Every tool of a 35 kg robot is screwed to this part, which turns with the last reducer's output.

- Tool side, to ISO 9409-1-50-4-M6: spigot 63 h8, recess 31.5 H7, four M6 threads on a 50 mm circle at 0, 90, 180 and 270°, and a 6 H7 pin hole on that circle at 45°.
- Reducer side: output 76 mm across with a flat face, 4 mm proud of the reducer's case, eight M5 threads on a 50 mm circle, the first at 22.5°, and a hole for a 5 mm pin on the same circle at 225°. In the middle the reducer's input shaft, 35 mm across, stands 1 mm out of the output face and turns much faster.
- The tool face lies no more than 16 mm from the output face, since each millimetre adds to the wrist's load.
- Peak torque: 137 N m about the axis, 300 N m across it.
- Tools change often, in grinding dust and splashes.
- A gauge with a 4 mm pin enters this part from the side to set the axis to zero, at 270° and 4.5 mm from the output face toward the tool.
- 1,500 a year.

Both screw patterns share the 50 mm circle, so they have to interleave. The M5 screws sit 22.5° from the M6 threads, 9.8 mm between centres. With 9 mm counterbores, 2.2 mm of metal remain beside each thread.

The flange is 14 mm thick. The counterbores are 5.5 mm deep, which sinks the 5 mm heads below the tool face and leaves 8.5 mm under them. The M6 threads run through the full 14 mm.

Tools come and go, and aluminium threads would wear. I use C45, turned from bar and nickel plated against splashes.

On the reducer's side a rim, 84 mm across and 3 mm high, reaches over the output and centres the flange. The 5 mm pin only fixes its angle. A 4 mm hole in the edge takes a gauge for setting the axis to zero. A recess, 40 mm across and 2 mm deep, clears the input shaft.

Between this recess and the tool's, 6 mm of solid steel shut the middle. A 20 mm hole there would let dust and splashes in to the input shaft and its seal whenever the tool is off.

CAD program (CadQuery, mm):

```python
"""Tool flange."""

import math
import cadquery as cq

PLAY = 0.04
CLEAR = {3: 3.4, 4: 4.5, 5: 5.5, 6: 6.6, 8: 9, 10: 11, 12: 13.5, 16: 18}
DRILL_POINT = 140


def polar(r, angle):
    return r * math.cos(math.radians(angle)), r * math.sin(math.radians(angle))


def reamed(face, d, depth, stock=0):
    """The solid that a reamed hole takes away, down from the origin of a face's plane."""
    top = stock + 0.01
    r, core = d / 2, (d - 0.2) / 2
    drilled = depth + 0.5
    point = core / math.tan(math.radians(DRILL_POINT / 2))
    tool = (
        cq.Workplane("XZ")
        .polyline([(0, top), (r, top), (r, -depth), (core, -depth), (core, -drilled), (0, -drilled - point)])
        .close()
        .revolve(360, (0, 0), (0, 1))
    )
    return cq.Workplane(obj=tool.val().moved(face.location))


def zero_hole(face):
    """Each axis has two, one on each link; a two-pin gauge enters both when the axis stands at zero."""
    return reamed(face, 4, 6, stock=2)


# J6 strain wave unit, output side
OUT_D, OUT_PCD, OUT_COUNT, OUT_SCREW = 76, 50, 8, 5
WAVE_PILOT, WAVE_DOWEL, SMALL_DOWEL = 3, 5, 6
SHANK_DEEP = 6
FLANGE_T = 14
FLANGE_D = 84
EDGE = 0.5

TOOL_PCD, TOOL_RECESS = 50, 31.5
FLANGE_WEB, FLANGE_TURN = 8.5, 225  # the reducer's dowel lies opposite the tool's

outer, spigot = FLANGE_D / 2, (63 - PLAY / 2) / 2
pilot, relief, recess = OUT_D / 2, 40 / 2, TOOL_RECESS / 2
profile = [
    # outside
    (outer - EDGE, -WAVE_PILOT),
    (outer, -WAVE_PILOT + EDGE),
    (outer, FLANGE_T - 5 - EDGE),
    (outer - EDGE, FLANGE_T - 5),
    (spigot, FLANGE_T - 5),
    (spigot, FLANGE_T - EDGE),
    (spigot - EDGE, FLANGE_T),
    # inside
    (recess + EDGE, FLANGE_T),
    (recess, FLANGE_T - EDGE),
    (recess, FLANGE_T - 6),
    (0, FLANGE_T - 6),
    (0, 2),  # the solid middle keeps dust and splashes from the reducer
    (relief, 2),
    (relief, EDGE),
    (relief + EDGE, 0),
    (pilot, 0),
    (pilot, -WAVE_PILOT + EDGE),
    (pilot + EDGE, -WAVE_PILOT),
]

piece = cq.Workplane("XZ").polyline(profile).close().revolve(360, (0, 0), (0, 1))

# J6 output screws
piece = (
    piece.faces(">Z").workplane(origin=(0, 0, FLANGE_T))
    .polarArray(OUT_PCD / 2, 180 / OUT_COUNT, 360, OUT_COUNT)
    .cboreHole(CLEAR[OUT_SCREW], 9, FLANGE_T - FLANGE_WEB)
)

# tool screws
piece = (
    piece.faces(">Z").workplane(origin=(0, 0, FLANGE_T))
    .polarArray(TOOL_PCD / 2, 0, 360, 4)
    .hole(6)
)

# dowel
tool_dowel = cq.Plane((*polar(25, 45), FLANGE_T), (1, 0, 0), (0, 0, 1))
piece = piece.cut(reamed(tool_dowel, SMALL_DOWEL, SHANK_DEEP))

# J6 dowel
wave_dowel = cq.Plane((*polar(OUT_PCD / 2, FLANGE_TURN), 0), (1, 0, 0), (0, 0, -1))
piece = piece.cut(reamed(wave_dowel, WAVE_DOWEL, SHANK_DEEP))

# mastering pin
piece = piece.cut(zero_hole(cq.Plane((0, -FLANGE_D / 2, 4.5), (1, 0, 0), (0, -1, 0))))

result = piece
```
